Two nested springs balance a palletizing arm, and this housing holds them while it rocks on two coaxial 32 mm pins. Measure from where the pins' axis crosses the housing's. At +272 mm sits a cover with a 217.9 x 4 mm spigot and eight M10 screws on a 241 mm circle, the first 22.5° from the pins' axis; the springs push it off with up to 17 kN. The outer spring is 202 mm across. The 204 mm piston comes back to -146 mm and the rod's end to -180 mm, behind which a 130 mm dust cap takes four M6 screws on a 112 mm circle. Bushes 38 mm outside and 18 mm long, with 48 x 2 mm flanges, run between the pins' 42 mm shoulders, 266.8 mm apart; the cheeks around are 274 mm apart, and 268 mm at their pads round the pins. We build 400 a year.

The pull is small for a tube of this size: 17,000 N over a 21 mm wall round a 212 mm bore is about 1 MPa. The bushes need more iron at the sides. Their seats are 19 mm deep from pads at 131 mm, which leaves 6 mm of iron, so the spring space stays closed.

At 400 a year a pattern pays, and one round core forms the inside, so I cast it in ductile iron, lying down. The ends are turned, the bush seats bored and the screw holes tapped. The bore leaves the outer spring 5 mm all round.

At the front the wall grows into a 266 mm rim for the M10 threads, with a 218 mm recess for the spigot. Flats 255 mm apart give the rim 9.5 mm to each cheek. The rear wall is 22 mm thick under the cap and thins to 19 mm at the bore's edge, with its inner face at -174 mm, so a 90 mm hole lets the rod's end through. The cap closes it at -196 mm.

The model, in build123d:

```python
"""Balancer can."""

import cmath
import math
from functools import cache
from typing import NamedTuple
from build123d import *

FLIP = Rot(180, 0, 0)
EYE = "eye"  # in an outline: a circle that it runs round; other points are rounded corners


def polar(radius, degrees, start=(0, 0)):
    return (start[0] + radius * math.cos(math.radians(degrees)), start[1] + radius * math.sin(math.radians(degrees)))


def circle_of(count, diameter, first=0):
    return tuple(polar(diameter / 2, first + 360 * k / count) for k in range(count))


def grid(dx, dy):
    return tuple((i * dx / 2, j * dy / 2) for i, j in ((1, 1), (-1, 1), (-1, -1), (1, -1)))


def up(x, y, z, turn=0):
    """A face that looks along +z."""
    return Pos(x, y, z) * Rot(0, 0, turn)


def down(x, y, z, turn=0):
    """A face that looks along -z."""
    return up(x, y, z, turn) * FLIP


METRIC = {3: (0.5, 5.5, 2.5, 3.4, 6.5), 4: (0.7, 7, 3, 4.5, 8), 5: (0.8, 8.5, 4, 5.5, 10), 6: (1, 10, 5, 6.6, 11), 8: (1.25, 13, 6, 9, 15),
          10: (1.5, 16, 8, 11, 18), 12: (1.75, 18, 10, 13.5, 20), 16: (2, 24, 14, 17.5, 26), 20: (2.5, 30, 17, 22, 33), 24: (3, 36, 19, 26, 40)}


class Bolts(NamedTuple):
    """A group of cap screws. face: the tapped face in its piece; grip: from there to the heads."""
    size: int
    length: int
    grip: float
    spots: tuple
    face: Location = Pos()
    fine: float = 0  # the pitch, if it isn't coarse

    @property
    def pitch(self):
        return self.fine or METRIC[self.size][0]

    @property
    def depth(self):
        return self.length - self.grip + max(2, math.ceil(1.5 * self.pitch))

    @property
    def drilled(self):
        return self.length - self.grip + 2 + math.ceil(2.5 * self.pitch)

    def holes(self, face, sunk=0):
        """Their clearance holes in the clamped piece; face bears the heads, sunk below its surface."""
        return Holes(face, self.spots, METRIC[self.size][3], self.grip, METRIC[self.size][4], sunk)


class Holes(NamedTuple):
    """Plain holes below a face, with a counterbore or spot face above it."""
    face: Location
    spots: tuple
    d: float
    depth: float
    sink_d: float = 0
    sunk: float = 0


class Seat(NamedTuple):
    """A machined face, land across, with a stepped bore: (diameter, depth), widest first."""
    face: Location
    land: float
    steps: tuple = ()
    seal: float = 0  # the depth of the lead-in, where a seal enters
    sealed: int = 0  # the step that it enters

    @property
    def lead_ins(self):
        """Depth and angle of the chamfer at each step that has one."""
        return {0: (LEAD_IN, 45)} | ({self.sealed: (self.seal, SEAL_ANGLE)} if self.seal else {}) if self.steps else {}


DRAFT = 1.2
STOCK = 4
LEAD_IN = 1
SEAL_ANGLE = 30
CAN_D, CAN_BORE, CAN_RIM, CAN_ENDS, CAN_BOTTOM, CAN_PAD, CAN_HOLE = 254, 212, 266, (-192, 272), 18, 131, 90
COVER_SPIGOT = (218, 4)
CAN_FLATS = 255  # across the rim and the cover, so that they pass between the cheeks
COVER_SCREWS = Bolts(10, 35, 14, circle_of(8, 241, 22.5), up(0, 0, CAN_ENDS[1]))
REAR_CAP = (130, 3)
REAR_CAP_SCREWS = Bolts(6, 12, REAR_CAP[1], circle_of(4, 112, 45), down(0, 0, CAN_ENDS[0] - 4))
TRUNNION_BUSH = (32, 38, 18, 48, 2)  # bore, outside, length, flange, its thickness
CAN_SEATS = [Seat(Rot(0, turn, 0) * up(0, 0, CAN_PAD), 80, ((TRUNNION_BUSH[1], TRUNNION_BUSH[2] + 1),)) for turn in (90, -90)]
CAN_MOUTH = Seat(COVER_SCREWS.face, 280, ((COVER_SPIGOT[0], COVER_SPIGOT[1] + 1),))
CAN_CUTS = [CAN_MOUTH, COVER_SCREWS, Seat(REAR_CAP_SCREWS.face, 150), REAR_CAP_SCREWS, *CAN_SEATS]


def outline(points, inset=0):
    """A face bounded by straights and arcs through counter-clockwise points (x, y, radius), moved inward by inset."""
    def tangent(a, b):
        span = b[0] - a[0]
        return cmath.rect(1, cmath.phase(span) - math.asin((b[1] - a[1]) / abs(span)))

    count = len(points)
    marks = [(complex(*p[:2]), p[2] if EYE in p else 0) for p in points]
    ways = [tangent(marks[k], marks[(k + 1) % count]) for k in range(count)]
    arcs = []
    for k, point in enumerate(points):
        (centre, radius), before, after = marks[k], ways[k - 1], ways[k]
        turn = cmath.phase(after / before)
        if EYE in point:
            turn %= 2 * math.pi
        else:
            radius = math.copysign(point[2], turn)
            centre += (after - before) / abs(after - before) * point[2] / math.cos(turn / 2)
        spots = [centre - 1j * before * cmath.rect(radius - inset, turn * share) for share in (0, 0.5, 1)]
        arcs.append([(s.real, s.imag) for s in spots])
    return Face(Wire([edge for k, arc in enumerate(arcs) for edge in (Edge.make_line(arcs[k - 1][2], arc[0]), Edge.make_three_point_arc(*arc))]))


def box_outline(width, height, radius, x=0, y=0):
    return [(x + dx, y + dy, radius) for dx, dy in grid(width, height)]


def slab(points, z0, z1, parting=None, edges=(0, 0), draft=DRAFT):
    """An outline from z0 to z1, drafted both ways from the parting, with its lower and upper edges rounded."""
    parting = z0 if parting is None else parting
    levels = sorted({z0, min(max(parting, z0), z1), z1})
    with BuildPart() as part:
        if draft:
            loft([Pos(0, 0, z) * outline(points, abs(z - parting) * math.tan(math.radians(draft))) for z in levels], ruled=True)
        else:
            extrude(Pos(0, 0, z0) * outline(points), z1 - z0, dir=(0, 0, 1))
        for radius, end in zip(edges, (0, -1)):
            if radius:
                fillet(part.edges().group_by(Axis.Z)[end], radius)
    return part.part


def turned(profile):
    """A solid of revolution about z from points (radius, z), or (radius, z, rounding)."""
    with BuildPart() as part:
        with BuildSketch(Plane.XZ) as sketch:
            Polygon(*[p[:2] for p in profile], align=None)
            for r, z, rounding in (p for p in profile if len(p) == 3):
                fillet(sketch.vertices().sort_by_distance((r, z, 0))[0], rounding)
        revolve(axis=Axis.Z)
    return part.part


def boss(face, diameter, height):
    """A cast boss below a face that is machined later, with its stock."""
    return face * turned([(0, -height), (diameter / 2 + 0.06 * (height + STOCK), -height), (diameter / 2, STOCK - 1), (0, STOCK - 1)])


def cutters(feature):
    """What machining a seat, a group of plain holes or a group of tapped holes takes away."""
    if isinstance(feature, Seat):
        over = STOCK + 3
        leads = {k: (deep * math.tan(math.radians(angle)), deep) for k, (deep, angle) in feature.lead_ins.items()}
        mouth = feature.steps[0][0] / 2 + leads[0][0] if feature.steps else 0
        profile, level = [(0, over), (feature.land / 2, over), (feature.land / 2, 0)] if feature.land else [(0, over), (mouth, over)], 0
        for k, (d, depth) in enumerate(feature.steps):
            profile += [(d / 2 + leads[k][0], level), (d / 2, level - leads[k][1])] if k in leads else [(d / 2, level)]
            profile.append((d / 2, level := -depth))
        return [feature.face * turned([*profile, (0, level)])]
    if isinstance(feature, Bolts):
        r, core = feature.size / 2, (feature.size - feature.pitch) / 2
        tool = turned([(0, 1), (r, 1), (r, -feature.depth), (core, -feature.depth), (core, -feature.drilled), (0, -feature.drilled - 0.36 * core)])
    else:
        r, top = feature.d / 2, feature.sunk + 1
        head = [(feature.sink_d / 2, top), (feature.sink_d / 2, 0), (r, 0)] if feature.sunk else [(r, top)]
        tool = turned([(0, top), *head, (r, -feature.depth - 1), (0, -feature.depth - 1 - 0.36 * r)])
    return [feature.face * Pos(*spot) * tool for spot in feature.spots]


def machine(features):
    """Cuts the features from the part that is being built."""
    for kind in (Seat, Bolts, Holes):
        if tools := [tool for feature in features if isinstance(feature, kind) for tool in cutters(feature)]:
            add(tools, mode=Mode.SUBTRACT, clean=kind is Seat)


@cache
def can_body():
    rear, front = CAN_ENDS
    with BuildPart() as can:
        add(turned([(0, rear - 9.5), (68, rear - 6), (70, rear - 3), (CAN_D / 2 - 3, rear, 16), (CAN_D / 2, front - 34, 10), (CAN_RIM / 2, front - 26, 4),
                    (CAN_RIM / 2, front + 2.5), (CAN_BORE / 2, front + 4), (0, front + 4)]))
        add(slab(box_outline(CAN_FLATS, 2 * CAN_RIM, 1), rear - 20, front + 20, draft=0), mode=Mode.INTERSECT)
        add([boss(seat.face, 66, 22) for seat in CAN_SEATS])
    return can.part


@cache
def can_room():
    rear, front = CAN_ENDS
    return turned([(0, rear - 12), (CAN_HOLE / 2, rear - 12), (CAN_HOLE / 2, rear + CAN_BOTTOM, 4), (CAN_BORE / 2, rear + CAN_BOTTOM, 10), (CAN_BORE / 2, front + 10), (0, front + 10)])


with BuildPart() as can:
    add(can_body())
    add(can_room(), mode=Mode.SUBTRACT)
    machine(CAN_CUTS)

result = can.part
```
